This part locks the head end of a deck chair's cloth. The cloth, 430 mm wide, ends in a sewn pocket that measures 41 mm across when laid flat; the pocket is passed between two bars 6.5 mm apart, and this part is then slid into it by hand from the side. At that moment its axis hangs 32 mm below the axes of two 40 mm side rails, and it has to pass under one of them. When someone sits down, the cloth draws it up between the rails, whose inner faces are 520 mm apart, and jams it against both bars with a pull of about 1,330 N. It comes out again for washing. Outdoor use; 2,000 a year.

Passing under the rail limits the thickness: 32 − 20 leaves 12 mm from the rod's axis to the rail. A 22 mm rod clears by 1 mm and is still 15.5 mm thicker than the gap that it must not pass. It measures 69 mm round, in a pocket of 82, so it slides in easily.

The length is 500 mm. That reaches 35 mm beyond the cloth on each side and leaves 10 mm to each rail, which then keeps the rod from working out under load.

Nobody will centre it exactly. Left 15 mm to one side, it overlaps a rail by 5 mm, so the ends are rounded to 8 mm and guide it in as it rises.

The two bars support it along its length, so it bends little, and solid bamboo dowel is enough. It is cut, rounded and stained.

The model, in CadQuery:

```python
"""Head rod."""

import cadquery as cq

ROD_D, ROD_END_R, HEAD_ROD_LENGTH = 22, 8, 500  # the round ends lead it in between the rails

length = HEAD_ROD_LENGTH

result = (
    cq.Workplane("YZ")
    .workplane(offset=-length / 2)
    .circle(ROD_D / 2)
    .extrude(length)
    .edges("%CIRCLE")
    .fillet(ROD_END_R)
)
```
